- Carries a small pressure gauge on a regulator and feeds it air, up to 10.5 bar.
- Distances are outward from the port's face; x is right and y up from the port's axis.
- Port: G 1/4 female, threaded 13 mm deep, hole 15 mm deep. The thread must seal and lock with the dial upright.
- Case: back wall from 21.8 to 23.3 mm, with a 14.3 mm square hole. Two M2 × 5 screws enter from behind at x ±4, y -9.3. Inside diameter 36.4 mm.
- Pressure tube: flat, 5.6 × 1.5 mm, to be held airtight. It enters from the left at y -11.9, centred at 27.2 mm, and ends at x -4. Its long side runs along the port's axis.
- Movement: a plate at 31.8 mm, held by two M2 screws at (4, 4) and (-4, -4) that reach 2.4 mm in.
- Tightened with a spanner behind the case.
- Oily air, 0 to 50 °C; 50,000 a year.

Thread, solder joint and movement seat must keep their places to each other, so one piece of brass carries all three. C360 cuts cleanly and takes solder. The block is sawn and milled, then the stud is turned.

The G 1/4 stud ends in a 5 mm spigot, 1.2 mm short of the hole's bottom, and its shoulder stays 3.7 mm off the port's face. Nothing bottoms, so the thread can stop wherever the dial stands upright, and sealant holds it there. A relief behind the thread lets the tool run out.

A 14 mm square follows, with about 18 mm free for the spanner. Inside the case it grows a leg down to y -15. The leg's back face rests on the case wall, and its front face seats the movement.

Air passes a 3.8 mm bore, a 1.9 mm cross hole down the leg and a 1.2 mm hole into the tube's slot. The cross hole is drilled from below and shut with a 2 mm ball. The slot is 3 mm deep, which gives the solder length to hold.

The part in CadQuery (millimetres):

```python
"""Gauge socket. Z points outward from the regulator's axis, 24.2 mm inside the port's face; x is right and y up."""

from math import radians, sin
import cadquery as cq

G14 = (13.16, 1.337)
M2 = (2, 0.4)
SQUARE, SPIGOT_D, STUD_Z, STUD_L, LEG_Z, LEG_Y, BLOCK_Z = 14, 5, 12.4, 13, 47.5, -15, 56  # EN 837 stud
TUBE_R = 14.5
TUBE_W = 1.5
TUBE_H = 5.6
TUBE_Z = 51.4
ROOT_R = 5.5
ROOT_ANGLE = 45
ROOT_X = -4
PILLARS, CASE_SCREWS = [(4, 4), (-4, -4)], [(4, -9.3), (-4, -9.3)]


def minor(thread):
    return thread[0] - thread[1]


def turned(points):
    """A closed outline of (radius, z) points, revolved about Z."""
    return cq.Workplane("XZ").polyline(points).close().revolve(360, (0, 0, 0), (0, 1, 0))


def drilled(d, top, depth, way=-1):
    """A hole that ends in the drill's point."""
    return turned([(0, top), (d / 2, top), (d / 2, top + way * depth), (0, top + way * (depth + 0.3 * d))])


ROOT_Y = (TUBE_R - ROOT_R) * sin(radians(270 - ROOT_ANGLE)) - ROOT_R
STUD = [
    (SPIGOT_D / 2, STUD_Z - 2),
    (SPIGOT_D / 2, STUD_Z),
    (5.6, STUD_Z),
    (5.6, STUD_Z + 1),
    (G14[0] / 2, STUD_Z + 2),
    (G14[0] / 2, STUD_Z + STUD_L),
    (5.6, STUD_Z + STUD_L),  # thread relief
    (5.6, STUD_Z + STUD_L + 2.5),
]
AIR_D, CROSS_D, FEED_D, SCREW_DEPTH = 3.8, 1.9, 1.2, 4

# G1/4 stud and spanner square to EN 837, and the leg that carries tube and movement
shoulder = STUD[-1][1]
stud = turned([(0, STUD[0][1]), *STUD, (0, shoulder)])
side = [
    (SQUARE / 2, shoulder),
    (SQUARE / 2, BLOCK_Z),
    (LEG_Y, BLOCK_Z),
    (LEG_Y, LEG_Z),
    (-SQUARE / 2, LEG_Z),
    (-SQUARE / 2, shoulder),
]
block = cq.Workplane("YZ").polyline(side).close().extrude(SQUARE / 2, both=True)

air = drilled(AIR_D, STUD[0][1], TUBE_Z + 1 - STUD[0][1], 1)
cross = cq.Workplane("XZ", origin=(0, 0, TUBE_Z)).circle(CROSS_D / 2).extrude(-LEG_Y)
tube_slot = (
    cq.Workplane("YZ", origin=(ROOT_X, ROOT_Y, TUBE_Z))
    .slot2D(TUBE_H + 0.1, TUBE_W + 0.1, 90)
    .extrude(-SQUARE)
)
feed = cq.Workplane("YZ", origin=(0, ROOT_Y, TUBE_Z)).circle(FEED_D / 2).extrude(-SQUARE)

socket = stud.union(block).cut(air).cut(cross).cut(tube_slot).cut(feed)
socket = (
    socket.copyWorkplane(cq.Workplane("XY", origin=(0, 0, BLOCK_Z)))
    .pushPoints(PILLARS)
    .cboreHole(minor(M2), M2[0], SCREW_DEPTH, SCREW_DEPTH + 1.2)
    .pushPoints(CASE_SCREWS)
    .hole(M2[0], BLOCK_Z - LEG_Z)
)

result = socket
```
